- One of two ears on which a gripper's finger bar swings through about 75 degrees.
- Datum: the hinge axis, fingers shut.
- Pin: 4 mm, running in a bush 5.5 mm outside and 3 mm long. It is carried by a jaw arm, whose side stands 0.5 mm from the ear.
- Finger bar: a vertical steel strip, 9 to 29 mm below the axis, its near face 10 mm outside it.
- Between them stands the jaw plate, 5 to 9 mm outside the axis. The ear passes through a slot 8 mm wide, from 9 mm above the axis to 23 below.
- Bags touch a face 7 mm inside the axis; the ear must never reach it.
- Load: up to 295 N on one ear, vertical with the fingers shut.
- Quantity: 200 a year. Dusty air, no regular greasing.

The bush is 3 mm long, so the ear is laser cut from 3 mm sheet and the bush sits flush. It then has 2.5 mm to spare on each side in the 8 mm slot, but only 0.5 mm to the jaw arm.

The eye has a radius of 5 mm about the hinge. It stays 2 mm behind the face that bags touch at every angle, and leaves 2.25 mm of metal round the 5.5 mm bore. From there two straight flanks run to a 12 mm base, which is welded to the bar level with its top edge.

The load acts 10 mm from that base: 295 x 10 / 72 = 41 MPa along the weld. But the ear leans, and square across it at the bar's top edge it is only 7.4 mm wide. The load's lever there is 7.1 mm: 295 x 7.1 / 27.2 = 77 MPa of bending, and 11 MPa of pull brings it to 88 MPa. 304 yields at about 210 MPa, so the ear holds. In the bush the load makes 295 / (4 x 3) = 25 MPa, which suits a PTFE-lined one without grease. The bore is reamed after welding, so heat does not spoil the press fit. 304 needs no paint inside the eye.

The model, in CadQuery:

```python
"""Hinge ear. Welded to the bar's near face; it reaches through a slot in the jaw plate to the pin in the jaw arm.

Origin on the hinge axis, at one face of the ear. With the fingers shut, x points down and y outward, to the bar.
"""

from math import atan2, cos, sin
import cadquery as cq

BAR_U = 9
BAR_V = 10
LUG_R = 5
LUG_T = 3
BUSH_D = 5.5
EAR_BASE = 12


def ear_outline(radius, near, far):
    """Two corners joined by tangents to a round end about the origin, counter-clockwise from near to far."""
    def touch(corner, way):
        a = atan2(corner[1], corner[0]) + way * atan2((corner[0] ** 2 + corner[1] ** 2 - radius ** 2) ** 0.5, radius)
        return radius * cos(a), radius * sin(a)

    return (
        cq.Workplane("XY")
        .moveTo(*touch(near, -1))
        .lineTo(*near)
        .lineTo(*far)
        .lineTo(*touch(far, 1))
        .tangentArcPoint(touch(near, -1), relative=False)
        .close()
    )


def hinge_outline():
    return ear_outline(LUG_R, (BAR_U + EAR_BASE, BAR_V), (BAR_U, BAR_V))


result = (
    hinge_outline()
    .extrude(LUG_T)
    .faces(">Z")
    .workplane(origin=(0, 0, 0))
    .hole(BUSH_D)
)
```
